- Two of these enclose a small camera that the user tilts by hand from level to straight down.
- Datum: the tilt axis, with x toward the view and y along the axis.
- Camera: a block 8 x 8 mm from x = -1 to 2, then a lens barrel 6 mm across as far as x = 6.3. A flat cable 5 mm wide leaves backward.
- Bearings: open cradles 3.4 mm wide in two cheeks, whose inner faces are at y = ±9.8. A rubber ring of 3.2 mm bore and 1 mm section goes between head and cheek on each side, and should be squeezed by about 0.2 mm.
- A fixed stop 5.2 mm above the axis, just ahead of it, must hold the camera level.
- Behind the head an upright wall stands at least 5.5 mm from the axis. Below the head it is open.
- 300,000 a year, for a cheap toy. One tool is better than two.

To get by with one tool, the half must mate with itself turned over about the line of view. Each has a 1.5 mm pin at y = 6.3 and a 1.65 mm hole at y = -6.3. Turned over, pin meets hole, and a drop of cement closes the joint. ABS suits this because it moulds well at 1 mm walls and cements easily.

The split runs through the trunnions, so each half carries half of both 3.2 mm journals and pulls straight from the mould. The sides lie 9 mm from the centre, which leaves 0.8 mm for each ring. The back is round at 5.2 mm radius and turns clear of what is behind it. The top is flat at the same height, so it meets the stop when the camera is level.

Inside, ribs stand 0.15 mm off the camera's sides and 0.1 mm before and behind it. Notches in the split face form a 6.1 mm lens opening and a cable slot 5.6 mm wide.

The model, in FreeCAD:

```python
"""Camera head half."""

import math
import FreeCAD as App
import Part
from FreeCAD import Vector

WALL = 1.0
DRAFT = 1.0
PEG_D, PEG_HOLE = 1.5, 1.65
HEAD_R, HEAD_FRONT, HEAD_HALF, TRUNNION_D, CHEEK_Y = 5.2, 6.5, 9, 3.2, 9.8
HEAD_PIN = (1.5, 6.3)


def lean(height, angle=DRAFT):
    return abs(height) * math.tan(math.radians(angle))


def frustum(base, top, z0, z1):
    """A solid with flat sides between two polygons with parallel edges."""
    low = [Vector(x, y, z0) for x, y in base]
    high = [Vector(x, y, z1) for x, y in top]
    outlines = [low, high]
    for i in range(len(low)):
        outlines.append([low[i - 1], low[i], high[i], high[i - 1]])
    faces = [Part.Face(Part.makePolygon(points + points[:1])) for points in outlines]
    return Part.makeSolid(Part.makeShell(faces))


def peg(x, y, root, tip, d, draft=0.6, lead=0.0):
    """A round post or core pin, d across at its tip and drafted toward its root; lead chamfers a post's tip."""
    r, wide, way = d / 2, d / 2 + lean(tip - root, draft), math.copysign(1, tip - root)
    end = [(r, tip - way * lead), (r - lead, tip)] if lead else [(r, tip)]
    outline = [(0, root), (wide, root), *end, (0, tip), (0, root)]
    profile = Part.Face(Part.makePolygon([Vector(x + px, y, pz) for px, pz in outline]))
    return Part.makeSolid(profile.revolve(Vector(x, y, 0), Vector(0, 0, 1), 360))


def block(x0, x1, y0, y1, root, tip, angle=DRAFT):
    """A rib or pocket with these sides at its tip, drafted toward its root."""
    d = lean(tip - root, angle)
    wide = [(x0 - d, y0 - d), (x1 + d, y0 - d), (x1 + d, y1 + d), (x0 - d, y1 + d)]
    return frustum(wide, [(x0, y0), (x1, y0), (x1, y1), (x0, y1)], root, tip)


def both_sides(shapes):
    return [*shapes, *(shape.mirror(Vector(0, 0, 0), Vector(0, 1, 0)) for shape in shapes)]


def head_hull(wall=0.0):
    """Half the tilting head about its trunnions, or the room in it."""
    r, front, half = HEAD_R - wall, HEAD_FRONT - wall, HEAD_HALF - wall
    y = -(HEAD_HALF + 1)
    c = r * math.sqrt(0.5)
    arc = Part.Arc(Vector(-r, y, 0), Vector(-c, y, c), Vector(0, y, r)).toShape()
    points = [(0, r), (front - 0.2, r), (front, 0), (front, -1), (-r, -1), (-r, 0)]
    lines = Part.makePolygon([Vector(px, y, pz) for px, pz in points])
    side = Part.Face(Part.Wire([arc, *lines.Edges])).extrude(Vector(0, -2 * y, 0))
    corner = Vector(front - 0.2, 0, r)
    side = side.makeFillet(2 - wall, [e for e in side.Edges if (e.CenterOfMass - corner).Length < 0.01])

    # the plan, drawn in by t at the top
    t = lean(8, 1.5)
    a = math.atan2(2, 3)
    dx, dy = t * math.tan(a / 2), t * math.tan((math.pi / 2 - a) / 2)
    base = [(-7, -half), (front - 2, -half), (front + 1, 2 - half), (front + 1, half - 2), (front - 2, half), (-7, half)]
    top = [
        (-7 + t, t - half),
        (front - 2 - dx, t - half),
        (front + 1 - t, 2 - half + dy),
        (front + 1 - t, half - 2 - dy),
        (front - 2 - dx, half - t),
        (-7 + t, half - t),
    ]
    return side.common(frustum(base, top, -wall, 8 - wall))


def head_notches():
    """For the lens and for the flat cable."""
    lens = Part.makeCylinder(3.05, 3, Vector(4, 0, 0), Vector(1, 0, 0))
    return [lens, block(-7, -3, -2.8, 2.8, -1, 0.4)]


def make_camera_head_half():
    """Two alike close round the camera, each one's pin cemented into the other's hole."""
    room = head_hull(WALL)
    for rib in both_sides([peg(*HEAD_PIN, 6, -2, 3.4), block(-5, -1.1, 3, 4, 6, 0.8), block(-1, 2, 4.15, 5.4, 6, 0.8), block(2.1, 3.1, 3.3, 5.4, 6, 0.8)]):
        room = room.cut(rib)

    reach = CHEEK_Y + 2
    trunnion = Part.makeCylinder(TRUNNION_D / 2, 2 * reach, Vector(0, -reach, 0), Vector(0, 1, 0))
    trunnion = trunnion.common(Part.makeBox(10, 2 * reach + 2, 10, Vector(-5, -reach - 1, 0)))
    part = head_hull().fuse(trunnion).removeSplitter()
    part = part.cut(room)
    for tool in [*head_notches(), peg(HEAD_PIN[0], -HEAD_PIN[1], -1, 2.4, PEG_HOLE, 0)]:
        part = part.cut(tool)
    part = part.fuse(peg(*HEAD_PIN, 0.5, -1.8, PEG_D, 0, lead=0.3))
    return part.removeSplitter()


result = make_camera_head_half()
Part.show(result)
```
